- Carries the idler gear between motor pinion and centre gear of a robot's waist drive. It doesn't turn.
- Heights from the bearing's lower face, mm:
  - double-row bearing 3208, bore 40, from 0 to 30.2, with the gear round it;
  - spacer, bore 40.2, from 30.2 to 66;
  - cover plate, bore 40, from 66 to 91.4, the only support;
  - lock nut M40 × 1.5, 11 high, on top of the cover.
- The oil room's floor lies 10 below the bearing.
- The bearing's inner ring is 54 across at its face; the outer ring turns.
- Load: 4.9 kN sideways at height 17, at the motor's peak torque, in both directions.
- Runs in gear oil. One per robot, 400 a year.

The gear hangs below its only support, so the axle is a cantilever. From the middle of the teeth to the cover is 49 mm, and 4.9 kN over that length makes 240 Nm. In a solid 40 mm shaft that is 38 MPa. At the teeth the axle bends by less than 0.01 mm, so they keep their mesh. 42CrMo4 leaves ample margin for a load that reverses.

One diameter of 40 mm runs through bearing, spacer and cover. At the bottom a collar of 50 mm, 5 mm thick, holds the inner ring. It stays inside the ring's 54 mm face and 5 mm above the floor. The nut on top pulls collar, bearing, spacer and cover into one stack.

The thread runs from 91 to 103 mm. Below it a relief of 37.6 mm lets the threading tool run out, inside the cover. All of it is round, so the axle is turned and threaded from bar, parted off and blackened.

The part in build123d (millimetres):

```python
"""Idler axle."""

import math
from build123d import *

LEAD_IN = 0.6
PIVOT_BORE = 40
IDLER_AXLE = [(0, -5), (50, -5), (50, 0), (PIVOT_BORE, 0), (PIVOT_BORE, 87), (37.6, 87), (37.6, 91), (PIVOT_BORE, 91), (PIVOT_BORE, 103), (0, 103)]


def broken(profile, edge):
    """A profile as (radius, z), with its outside corners chamfered."""
    points = [Vector(d / 2, z) for d, z in profile]
    sense = sum(a.cross(b).Z for a, b in zip(points, points[1:] + points[:1]))
    out = []
    for a, p, b in zip(points[-1:] + points, points, points[1:] + points[:1]):
        come, go = (p - a).normalized(), (b - p).normalized()
        sharp = edge and p.X > 0 and come.cross(go).Z * math.copysign(1, sense) > 0.9 and min((p - a).length, (b - p).length) > 2 * edge
        out += [p - come * edge, p + go * edge] if sharp else [p]
    return [(p.X, p.Y) for p in out]


def turned(profile, edge=0, mode=Mode.ADD):
    with BuildSketch(Plane.XZ) as half:
        Polygon(*broken(profile, edge), align=None)
    revolve(half.sketch.faces(), Axis.Z, mode=mode)


profile = IDLER_AXLE
edge = LEAD_IN

with BuildPart() as piece:
    turned(profile, edge)

result = piece.part
```
